Background: a flat cable, 21 mm wide and 0.15 mm thick, plugs into a push-in socket on a tape picker's side board. Bare, its end is too thin and limp for the socket. Design the backing for that end.

- The socket takes an end 0.30 mm thick and 21 mm wide, 3.5 mm deep.
- A clip holds the cable flat on the board. It ends 10 mm before the socket's mouth.
- The socket's slot lies about 0.6 mm above the board.
- A technician pulls the cable out by this end and pushes it in again.
- It lies on the side without contacts, and is needed 5,000 times a year.

Thickness and width follow from the socket: 0.30 − 0.15 = 0.15 mm, glue included, and the cable's full 21 mm. So the film is 0.125 mm thick and carries 0.025 mm of glue; film of the full 0.15 mm would make the end too thick for the socket. PET film is stiff enough at that thickness, insulates, and is simply die cut from the glue-coated sheet.

Only the length is free. It is 11.5 mm: 3.5 mm go into the socket and 8 mm stay outside as a grip for the fingers. That leaves 2 mm before the clip, in which the bare cable drops to the board. A backing that ran up to the clip would have to make that bend itself, and its glue would peel.

The corners are rounded by 0.8 mm, so they neither lift nor catch at the socket's mouth.

The part in FreeCAD (millimetres):

```python
"""Cable stiffener, film and glue drawn as one."""

import FreeCAD as App
import Part
from FreeCAD import Vector

FILM_R = 0.8
FLEX_T = 0.15
FLEX_END_T = 0.3
FLEX_W = 21
STIFFENER_L = 11.5
STIFFENER_T = FLEX_END_T - FLEX_T

size = (STIFFENER_L, FLEX_W)
thickness = STIFFENER_T

sheet = Part.makeBox(size[0], size[1], thickness, Vector(-size[0] / 2, -size[1] / 2, 0))
upright = [e for e in sheet.Edges if abs(e.CenterOfMass.z - thickness / 2) < 1e-4]
sheet = sheet.makeFillet(FILM_R, upright)

result = sheet
Part.show(result)
```
